Each end of an air cylinder needs a soft stop for its 63 mm piston, so 8,000 of these parts are wanted a year. The stop sits in a round recess 55 mm across and 2 mm deep, with a 56.4 mm undercut 1.1 mm high at the floor. The piston's flat face must come to rest 4.5 mm above that floor. A 24 mm hub stands 2.5 mm ahead of the face, so metal meets after 2 mm more. The worst arrival brings 3.5 J with 3,117 N of air thrust still pushing. Air for the return stroke enters around the outside of the recess and has to act on the whole piston from the start.

The stop has 2 mm in which to absorb the knock. A ring of 90 Shore A TPU, 54.8 mm outside, 34 mm inside and 4.5 mm thick, has a stiffness of about 8.4 kN/mm. It gives 1.36 mm: 0.5 x 8,400 x 1.36² = 7.8 J, which covers 3.5 J plus the work of the thrust. The hub passes freely through its middle.

If the piston sealed flat on the ring, return air would first reach only about a quarter of its area. Four grooves, 3 mm wide and 0.8 mm deep, cross the striking face. At rest under full thrust the ring gives 3,117 / 8,400 = 0.37 mm, so they stay open.

A 56.2 mm bead at the back snaps into the undercut, and its sloped lower edge leads it in. Injection moulding forms bead and grooves at once. The mould parts at the bead's shoulder, and the walls have 1° of draft.

The part in CadQuery (millimetres):

```python
"""Bumper. Its back lies on z = 0, with a bead that snaps into the seat; grooves in the striking face let the air reach the whole piston."""

from math import radians, tan
import cadquery as cq

BUMPER_SEAT_D = 55
BUMPER_OD, BUMPER_ID, BUMPER_T, BUMPER_DRAFT = 54.8, 34, 4.5, 1  # 90 Shore A, 8.4 kN/mm; it stands 2.5 proud, and gives 1.35 under 3.5 J at 1 MPa
BUMPER_BEAD_D, BUMPER_BEAD_H, BUMPER_BEAD_LAND = 56.2, 0.9, 0.4
AIR_GROOVES, AIR_GROOVE_W, AIR_GROOVE_DEPTH, AIR_GROOVE_DRAFT = 4, 3, 0.8, 15

lean = BUMPER_T * tan(radians(BUMPER_DRAFT))
bumper = (
    cq.Workplane("XZ")
    .polyline([(BUMPER_ID / 2, 0), (BUMPER_OD / 2, 0), (BUMPER_BEAD_D / 2, BUMPER_BEAD_H - BUMPER_BEAD_LAND), (BUMPER_BEAD_D / 2, BUMPER_BEAD_H),
               (BUMPER_OD / 2, BUMPER_BEAD_H), (BUMPER_OD / 2 - lean, BUMPER_T), (BUMPER_ID / 2 + lean, BUMPER_T)])
    .close()
    .revolve(360, (0, 0, 0), (0, 1, 0))
)
grooves = (
    cq.Workplane("XY", origin=(0, 0, BUMPER_T))
    .polarArray(BUMPER_SEAT_D / 2, 180 / AIR_GROOVES, 360, AIR_GROOVES)
    .rect(BUMPER_SEAT_D / 2, AIR_GROOVE_W)
    .extrude(-AIR_GROOVE_DEPTH, taper=AIR_GROOVE_DRAFT)
)

result = bumper.cut(grooves)
```
